- Turns a 50 kg pallet through 180 degrees. 200 a year.
- Positions are from the axis of turning.
- Centre: a steel hub from above, flange 76 mm, boss 36 mm, clamped to a 70 mm spindle below by six M5 screws on a 60 circle; a 5 mm dowel on the same circle, at 240 degrees, gives the angle.
- Four pallet supports on top, on the diagonals: M8 screws at radius 138 and 158, 5 mm dowels 14 mm to each side at radius 148. They reach out to radius 196.
- One steel stop underneath at x = 86: M5 screws at (94.5, 4.5) and (77.5, -4.5), dowels at (77.5, 4.5) and (94.5, -4.5).
- Six M5 screws of the bearing housing, on a 125 circle below, must be reachable.
- Loads: a rocking pallet may put 245 N on each of two supports. The stop takes 1.7 kN sideways, 15 mm below the underside.

The load sits at four corners and leaves at the centre, so the table is two diagonal spokes on a 145 mm disc, tied by a square rim 10 mm wide. Windows remove the rest.

The spokes are 46 mm wide and 14 mm thick. With 245 N at a support's tip, the moment where a spoke leaves the disc is 245 x 124 mm = 30 N m, or 20 MPa. The thickness also gives the supports' M8 screws enough thread in aluminium.

On one side a 56 mm web runs from disc to rim and carries the stop, which would otherwise hang in a window. Its dowels are pressed in and take the blow.

The hub's boss centres the table in a 36 mm bore, and its flange sinks 3 mm into a recess. Six 10 mm holes let an M5 cap screw out from the housing below.

It is milled from 15 mm aluminium 6061 plate, with bore, windows and dowel holes in one set-up, then anodised.

CAD program (CadQuery, mm):

```python
"""Turntable."""

import math
import cadquery as cq

LEAD_IN = 0.5
CLEAR = {4: 4.5, 5: 5.5, 6: 6.6, 8: 9}
COUNTERBORE = {4: (8, 4.5), 5: (10, 5.5), 8: (15, 8.3)}  # diameter, depth
DOWEL_D = 5
PRESS = 0.03  # reamed under a pin that is pressed in
DOWEL_PRESS_D = DOWEL_D - PRESS
DRUM_CIRCLE = 125
TABLE_T = 14
RIM_OUT, RIM_IN, SPOKE_W, WEB_W, DISC_D = 119.5, 109.5, 46, 56, 145
TABLE_TIP, TABLE_TIP_R = 131, 6
WINDOW_R, ROOT_R = 6, 3.5
ACCESS_D = 10
HUB_D = 76
HUB_CIRCLE = 60
HUB_DOWEL_ANGLE = 240
HUB_SUNK = 3
HUB_RECESS_D = HUB_D + 0.4
HUB_BOSS_D = 36
HUB_DOWEL_CLEAR = 5.3  # this dowel only clocks hub and turntable; the boss centres them and the screws carry the torque
DOG_AT, DOG_HOLE_X, DOG_HOLE_Y = 86, 8.5, 4.5
HEAD_AT = 138
HEAD_SCREWS = 20
HEAD_DOWEL_Y = 14


def polar(radius, angle, about=(0, 0)):
    return about[0] + radius * math.cos(math.radians(angle)), about[1] + radius * math.sin(math.radians(angle))


def circle_of(count, diameter, start=0, about=(0, 0)):
    return [polar(diameter / 2, start + 360 * k / count, about) for k in range(count)]


def corners_of(x, y, about=(0, 0)):
    return [(about[0] + a * x, about[1] + b * y) for a, b in ((1, 1), (-1, 1), (-1, -1), (1, -1))]


DRUM_SCREWS = circle_of(6, DRUM_CIRCLE, 30)
HUB_SCREWS = circle_of(6, HUB_CIRCLE, 30)
HUB_DOWEL = polar(HUB_CIRCLE / 2, HUB_DOWEL_ANGLE)
DOG_SCREWS, DOG_DOWELS = corners_of(DOG_HOLE_X, DOG_HOLE_Y)[::2], corners_of(DOG_HOLE_X, DOG_HOLE_Y)[1::2]
DOG_SCREWS_AT, DOG_DOWELS_AT = ([(DOG_AT + x, y) for x, y in holes] for holes in (DOG_SCREWS, DOG_DOWELS))
DIAGONALS = (45, 135, 225, 315)
HEAD_HOLES = [(0, 0), (HEAD_SCREWS, 0)]
HEAD_DOWELS = circle_of(2, 2 * HEAD_DOWEL_Y, 90, (HEAD_SCREWS / 2, 0))
HEAD_SCREWS_AT, HEAD_DOWELS_AT = ([polar(y, a + 90, polar(HEAD_AT + x, a)) for a in DIAGONALS for x, y in holes] for holes in (HEAD_HOLES, HEAD_DOWELS))


def turntable_outline():
    spoke = cq.Workplane("XY").rect(3 * TABLE_TIP, SPOKE_W).extrude(TABLE_T)
    return (
        spoke.rotate((0, 0, 0), (0, 0, 1), 45)
        .union(spoke.rotate((0, 0, 0), (0, 0, 1), -45))
        .intersect(cq.Workplane("XY").rect(2 * TABLE_TIP, 2 * TABLE_TIP).extrude(TABLE_T))
        .union(cq.Workplane("XY").rect(2 * RIM_OUT, 2 * RIM_OUT).extrude(TABLE_T))
        .edges("|Z")
        .filter(lambda e: max(abs(e.Center().x), abs(e.Center().y)) < RIM_OUT + 0.1)
        .fillet(ROOT_R)
        .edges("|Z")
        .filter(lambda e: min(abs(e.Center().x), abs(e.Center().y)) > TABLE_TIP - 0.1)
        .fillet(TABLE_TIP_R)
    )


def turntable_window(split=False):
    """The window on the +x side; split, the web that carries the dog runs through it."""
    apex = SPOKE_W / math.sqrt(2)
    if split:
        return (
            cq.Workplane("XY")
            .polyline([(apex + WEB_W / 2, WEB_W / 2), (RIM_IN, WEB_W / 2), (RIM_IN, RIM_IN - apex)])
            .close()
            .extrude(TABLE_T)
            .edges("|Z")
            .fillet(WINDOW_R)
            .mirror("XZ", union=True)
        )
    x, y = polar(DISC_D / 2, 45 - math.degrees(math.asin(SPOKE_W / DISC_D)))  # where the spoke meets the disc
    return (
        cq.Workplane("XY")
        .moveTo(RIM_IN, apex - RIM_IN)
        .lineTo(RIM_IN, RIM_IN - apex)
        .lineTo(x, y)
        .threePointArc((DISC_D / 2, 0), (x, -y))
        .close()
        .extrude(TABLE_T)
        .edges("|Z")
        .filter(lambda e: e.Center().x < DISC_D / 2 - 1)
        .fillet(ROOT_R)
        .edges("|Z and >X")
        .fillet(WINDOW_R)
    )


window = turntable_window()
table = turntable_outline().cut(turntable_window(split=True))
for angle in (90, 180, 270):
    table = table.cut(window.rotate((0, 0, 0), (0, 0, 1), angle))

table = (
    table.faces(">Z")
    .edges()
    .chamfer(LEAD_IN)
    .faces(">Z")
    .workplane(origin=(0, 0, TABLE_T))
    .cboreHole(HUB_BOSS_D, HUB_RECESS_D, HUB_SUNK)
)
table = (
    table.edges("%CIRCLE")
    .filter(lambda e: abs(e.radius() - HUB_BOSS_D / 2) < 0.01 and e.Center().z > 1)
    .chamfer(LEAD_IN)
)
table = (
    table.faces(">Z")
    .workplane(origin=(0, 0, TABLE_T))
    .pushPoints(DOG_SCREWS_AT)
    .cboreHole(CLEAR[5], *COUNTERBORE[5])
)
for d, holes in ((ACCESS_D, DRUM_SCREWS), (CLEAR[5], HUB_SCREWS), (8, HEAD_SCREWS_AT), (DOWEL_PRESS_D, DOG_DOWELS_AT + HEAD_DOWELS_AT), (HUB_DOWEL_CLEAR, [HUB_DOWEL])):
    table = table.faces(">Z").workplane(origin=(0, 0, TABLE_T)).pushPoints(holes).hole(d)

result = table
```
